This part carries a swinging arm above a gearmotor and turns with it at up to 550 rpm.

Heights are from the tip of the motor's shaft, upwards positive. That shaft is 6 mm with a flat 0.5 mm deep over its last 12 mm, and the motor's boss ends at -15. A fixed 12 mm bore surrounds your part up to +12. A ball bearing, 8 mm bore, sits from +12 to +16. A slip ring with a 6 mm bore follows from +22 to +43, locked by a set screw at +40. The arm's hub, bore 6 H7, fills +46 to +58, with set screws on opposite sides at +49.5. The arm's underside is at +58, with a 4 mm hole on the axis.

Peak torque is 0.3 N m. A runaway arm bends the part with 4.8 N m at the bearing, always towards the arm, and 55 N of side pull. Dry indoor use; 1,000 a year.

Everything on this line is concentric, so it is one turned piece of free-cutting steel, 71.5 mm long, blackened.

The lower end is an 11.5 mm sleeve, which leaves 0.25 mm all round in the fixed bore. Its 13.5 mm deep bore has a step that rests on the motor shaft's tip and so sets the height. Two M3 set screws, 4.5 and 9.5 mm up, both land on the motor's flat.

The neck is 7.99 mm and slides in the bearing. A sliding fit is enough because the load turns with the shaft.

Above it the shaft drops to 5.97 mm for slip ring and hub, over a 1 mm cone. About 4.5 N m acts there: 4,500 / 20.9 mm³ = 215 MPa, steady rather than alternating.

A flat over the top 20 mm serves the slip ring's screw and one of the hub's. The end face stops on the rim of the arm's 4 mm hole.

The part in CadQuery (millimetres):

```python
"""Drive shaft. From the motor's 6 mm D shaft through the arm's bearing and the slip ring to the arm's hub.

z = 0 is the part's lower end, 13.5 below the tip of the motor's shaft, from which the brief counts.
MOTOR_Z, DRIVE_Z and ARM_Z are heights above the feet of the motor's box.
"""

from math import radians, tan
import cadquery as cq

M3 = 3
SHAFT_D, SHAFT_FIT = 6, 5.97  # the H7 bores, and the shafts, the motor's and this one, that slip into them
SHAFT_FLAT = 0.5  # depth of a shaft's flat
BOX_H = 63
BOX_T = 2
OUTPUT_L = 21
MOTOR_Z = BOX_H - BOX_T
SLEEVE_D, SLEEVE_L, SLEEVE_BORE_L = 11.5, 18, 13.5
SLEEVE_DRILL_D, SLEEVE_DRILL_L = 5, 14.5
SLEEVE_SCREWS = (4.5, 9.5)
NECK_D, NECK_L = 7.99, 16  # 8 g6: it slides in the arm's bearing, whose load turns with it
DRIVE_FLAT_L = 20
DRIVE_Z = MOTOR_Z + OUTPUT_L - SLEEVE_BORE_L
ARM_Z = 140
EDGE = 0.3  # chamfer on turned edges
DRIVE_L = ARM_Z - DRIVE_Z


def section(points):
    """A half section (radius, z) to revolve about z."""
    return cq.Workplane("XZ").polyline(points).close()


neck = SLEEVE_L + NECK_L
point = SLEEVE_DRILL_D / 2 / tan(radians(59))
shaft = section([(0, SLEEVE_DRILL_L + point), (SLEEVE_DRILL_D / 2, SLEEVE_DRILL_L), (SLEEVE_DRILL_D / 2, SLEEVE_BORE_L), (SHAFT_D / 2, SLEEVE_BORE_L),
                 (SHAFT_D / 2, EDGE), (SHAFT_D / 2 + EDGE, 0), (SLEEVE_D / 2 - EDGE, 0), (SLEEVE_D / 2, EDGE),
                 (SLEEVE_D / 2, SLEEVE_L - EDGE), (SLEEVE_D / 2 - EDGE, SLEEVE_L), (NECK_D / 2, SLEEVE_L), (NECK_D / 2, neck - 1), (SHAFT_FIT / 2, neck),
                 (SHAFT_FIT / 2, DRIVE_L - EDGE), (SHAFT_FIT / 2 - EDGE, DRIVE_L), (0, DRIVE_L)]).revolve(360, (0, 0, 0), (0, 1, 0))
flat = (cq.Workplane("XY", origin=(SHAFT_D / 2 - SHAFT_FLAT, 0, DRIVE_L - DRIVE_FLAT_L))
        .box(SHAFT_D, SHAFT_D, DRIVE_FLAT_L, centered=(False, True, False)))
screws = cq.Workplane("YZ").pushPoints([(0, z) for z in SLEEVE_SCREWS]).circle(M3 / 2).extrude(SLEEVE_D)

result = shaft.cut(flat).cut(screws)
```
